Each control stick of a toy remote ends in a cap for the thumb, 400,000 a year in all. From the stick's pivot, along its axis: the acetal stem is 4 mm across with two flats 3 mm apart and ends at 11.9 mm; a dust dome on the stem has a 5.6 mm bore down to a floor at 7.3 mm, on which the cap may stand. The stick tilts about two crossed axes in a square opening of the case, whose rim lies 9.5 mm from the upright stick at the middle of each side and 11.1 mm above the pivot. The cap has to meet that rim at 30 degrees, before the stick's own mechanism reaches its limit at 35. A thumb can then push sideways with 30 N at 21.1 mm. The cap is pressed on once, by hand, and must not turn or slip under a thumb.

The neck does two jobs: it holds the stem and it is the stop. For contact at 30 degrees it has to be about 5.4 mm thick where it meets the rim, 14.4 mm up the axis. It starts at 5.3 mm, which still enters the dome's bore.

At the stop the pivot takes 30 x 6.7 / 14.4 = 14 N. The neck is weakest at the stem's end, where 14 x 11.9 = 167 N mm on 10.6 mm³ give 16 MPa. PA6 carries that, and it lets the socket's ribs crush without cracking.

The socket follows the stem's flats, so the cap can't turn. Four small ribs leave 2.8 mm for the 3 mm stem and take up the tolerances.

For the thumb there is a 14.8 mm brim with 24 ribs on its slope, and a ring of 12 dots round a middle one on the crown. The head is hollow underneath, which keeps its wall even for moulding.

CAD program (FreeCAD, mm):

```python
"""Stick cap."""

import math
import FreeCAD as App
import Part
from FreeCAD import Vector

SEAT_PLAY, RIB_D, RIB_BITE = 0.05, 0.6, 0.1  # plastic seats are clear of their part and grip it by crush ribs; sizes on each side
STEM_D = 4
STEM_FLATS = 3
STEM_H = 11.9
DOME_FLOOR = 7.3
NECK_CORE = 2.6
CAP_R, CAP_NECK, CAP_RIM, CAP_TOP, CAP_CROWN, CAP_RIBS, CAP_DOTS = 7.4, 5.3, 18.8, 21.6, 3.9, 24, 12

ORIGIN, Z_AXIS = Vector(0, 0, 0), Vector(0, 0, 1)


def round_off(solid, corners, radius):
    """Rounds the circular edges of a turned solid at those (radius, z) corners."""
    points = [Vector(r, 0, z) for r, z in corners]
    edges = [e for e in solid.Edges if len(e.Vertexes) == 1 and any(e.Vertexes[0].Point.distanceToPoint(p) < 0.001 for p in points)]
    return solid.makeFillet(radius, edges)


def crush_rib(face, root, tip):
    """A round rib along z on the wall of a seat, whose part has its face at x = face. The part comes in over the pointed tip, below the root."""
    x = face - RIB_BITE + RIB_D / 2
    point = Part.makeCone(0.05, RIB_D / 2, RIB_D, Vector(x, 0, tip))
    shank = Part.makeCylinder(RIB_D / 2, root - tip - RIB_D, Vector(x, 0, tip + RIB_D))
    return point.fuse(shank)


def stem_room(top):
    """The flatted stem with its play."""
    width = STEM_FLATS + 2 * SEAT_PLAY
    flats = Part.makeBox(2 * STEM_D, width, top, Vector(-STEM_D, -width / 2, 0))
    return Part.makeCylinder((STEM_D + SEAT_PLAY) / 2, top).common(flats)


def make_stick_cap():
    neck, core, brim = CAP_NECK / 2, NECK_CORE / 2, CAP_RIM + 0.8
    hollow = [(CAP_CROWN - 0.3, CAP_TOP - 1.4), (neck + 0.12, CAP_TOP - 1.4)]

    profile = [(2.5, CAP_TOP), (CAP_CROWN, CAP_TOP), (CAP_R - 0.05, brim), (CAP_R, CAP_RIM), (CAP_R - 1.2, CAP_RIM), *hollow, (neck, DOME_FLOOR + 0.2), (neck - 0.15, DOME_FLOOR), (core + 0.12, DOME_FLOOR),
               (core, brim), (0, brim), (0, CAP_TOP - 0.45)]
    points = [Vector(r, 0, z) for r, z in profile]

    # the dished top
    start, end, radius = points[-1], points[0], 7.2
    chord = end - start
    sagitta = radius - math.sqrt(radius**2 - (chord.Length / 2)**2)
    middle = (start + end) * 0.5 + Vector(chord.z, 0, -chord.x).normalize() * sagitta
    dish = Part.Arc(start, middle, end).toShape()

    wire = Part.Wire(Part.makePolygon(points).Edges + [dish])
    cap = Part.Face(wire).revolve(ORIGIN, Z_AXIS, 360)
    cap = round_off(cap, [*hollow, (core, brim)], 0.4)
    cap = cap.cut(stem_room(STEM_H + 0.2))

    added = []
    grip = crush_rib(STEM_FLATS / 2, STEM_H + 0.2, DOME_FLOOR + 0.1)
    for x in (-0.7, 0.7):  # two ribs on each flat
        for angle in (90, 270):
            added.append(grip.rotated(ORIGIN, Z_AXIS, angle).translated(Vector(x, 0, 0)))

    corners = [Vector(r, -0.2, z) for r, z in ((CAP_CROWN + 0.1, CAP_TOP - 0.4), (CAP_R - 0.15, brim - 0.3), (CAP_R - 0.15, brim + 0.35), (CAP_CROWN + 0.3, CAP_TOP + 0.05))]
    rib = Part.Face(Part.makePolygon(corners + corners[:1])).extrude(Vector(0, 0.4, 0))
    for i in range(CAP_RIBS):
        added.append(rib.rotated(ORIGIN, Z_AXIS, 7.5 + i * 360 / CAP_RIBS))

    for i in range(CAP_DOTS):
        angle = math.radians(15 + i * 360 / CAP_DOTS)
        r = CAP_CROWN - 0.75
        added.append(Part.makeSphere(0.5, Vector(r * math.cos(angle), r * math.sin(angle), CAP_TOP - 0.1)))
    added.append(Part.makeSphere(0.5, Vector(0, 0, CAP_TOP - 0.6)))

    return cap.multiFuse(added).removeSplitter()


result = make_stick_cap()
Part.show(result)
```
